Between the spinning blade rows of a turbomolecular pump stand fixed blades that catch gas from one row and pass it down to the next. This piece is for the two lower stages. Heights in mm from its seat.

- Rotor rows: top of the lower one at -0.8, underside of the upper one at 3.6. Keep at least 0.5 clear.
- Rotor blades reach from 80 to 112 diameter, or from 68 in the row over the second stage, at 16 to 30° from flat, and turn anticlockwise seen from above.
- The rotor's drum is 66 across and cannot be taken apart, so the piece must go in from the side.
- Rings above and below pinch it between 114 and 118 diameter, inside a skirt of 118.05 bore.
- High vacuum, 80 °C bake-out, no particles.
- Two stages a pump, and 2,000 pumps a year.

Entry from the side means two halves a stage, so 8,000 pieces a year. That is work for a progressive die: blades are slit from flat sheet and folded up in one piece, with nothing to join. The die leaves burrs on the cut edges, which could break off as particles, so the folded pieces must be electropolished and washed before they go into a pump.

The sheet is 304 stainless, 0.3 mm thick. Each half has 20 blades, folded 20 degrees against the lean of the rotor's blades. The bend radius is 0.3 mm, equal to the sheet. Their edges rise about 2.5 mm above the seat, which leaves 1 mm under the next row.

Each blade hangs on a radial spoke 1.3 mm wide. A 0.5 mm slit frees its other sides. An inner rim from 68 to 79 mm diameter ties the spokes together and clears the drum by 1 mm.

Five tabs, 14 mm wide, reach out to 117.9 mm and are pinched between the rings. The halves stop 0.1 mm short of each other, so they never ride up where they meet.

The model, in CadQuery:

```python
"""Lower stator."""

from math import cos, radians, sin
import cadquery as cq

RING_BORE_R = 57
NEST_R = 59
SHEET, BEND_R, BEND_K, SPOKE, SLIT, SPLIT = 0.3, 0.3, 0.38, 1.3, 0.5, 0.05
STATOR_R, STATOR_TIP_R, TABS, TAB_W, STATOR_ARC = 56.6, 55, 5, 14, 178
STATORS = {"lower": (34, 39.5, 20, 20), "middle": (18, 29.5, 18, 24), "upper": (18, 29.5, 15, 32)}


def stator_opening(kind, inset=0):
    """Corners of the opening beside the spoke on +x; inset by the slit, they are the flat blade's."""
    _, root, count, _ = STATORS[kind]
    ends = (root + inset, STATOR_TIP_R - inset)
    side, pitch = SPOKE / 2 + inset, radians(STATOR_ARC / count)
    free = [(r * cos(pitch) + side * sin(pitch), side * cos(pitch) - r * sin(pitch)) for r in ends]
    return [(ends[1], -SPOKE / 2), (ends[0], -SPOKE / 2), *free]


def stator_spokes(kind):
    count = STATORS[kind][2]
    return [STATOR_ARC * ((i + 1) / count - 0.5) for i in range(count)]


def stator_sheet(kind):
    ring = cq.Workplane("XY").circle(NEST_R - SPLIT).circle(STATORS[kind][0]).extrude(SHEET)
    side = cq.Workplane("XY", origin=(SPLIT, 0, 0)).box(
        NEST_R, 3 * NEST_R, SHEET, centered=(False, True, False)
    )
    return (
        cq.Workplane("XY")
        .circle(STATOR_R)
        .extrude(SHEET)
        .polarArray(RING_BORE_R, 90 / TABS - 90, 180 / TABS, TABS, fill=False)
        .rect(10, TAB_W)
        .extrude(SHEET)
        .intersect(ring)
        .intersect(side)
    )


kind = "lower"

angle = STATORS[kind][3]
(tip, hinge), (root, _), *free = stator_opening(kind, SLIT)
used = radians(angle) * (BEND_R + BEND_K * SHEET)
fold = SHEET + BEND_R
bend = (
    cq.Workplane("XZ", origin=(0, hinge, 0))
    .moveTo(root, 0)
    .rect(tip - root, SHEET, centered=False)
    .revolve(angle, (0, fold), (-1, fold))
)
flat = (
    cq.Workplane("XY")
    .polyline([(tip, hinge), (root, hinge), *[(x, y + used) for x, y in free]])
    .close()
    .extrude(SHEET)
    .rotate((0, hinge, fold), (-1, hinge, fold), angle)
)
blade = bend.union(flat)
opening = cq.Workplane("XY").polyline(stator_opening(kind)).close().extrude(SHEET)

half = stator_sheet(kind)
for at in stator_spokes(kind):
    half = half.cut(opening.rotate((0, 0, 0), (0, 0, 1), at))
for at in stator_spokes(kind):
    half = half.union(blade.rotate((0, 0, 0), (0, 0, 1), at))

result = half
```
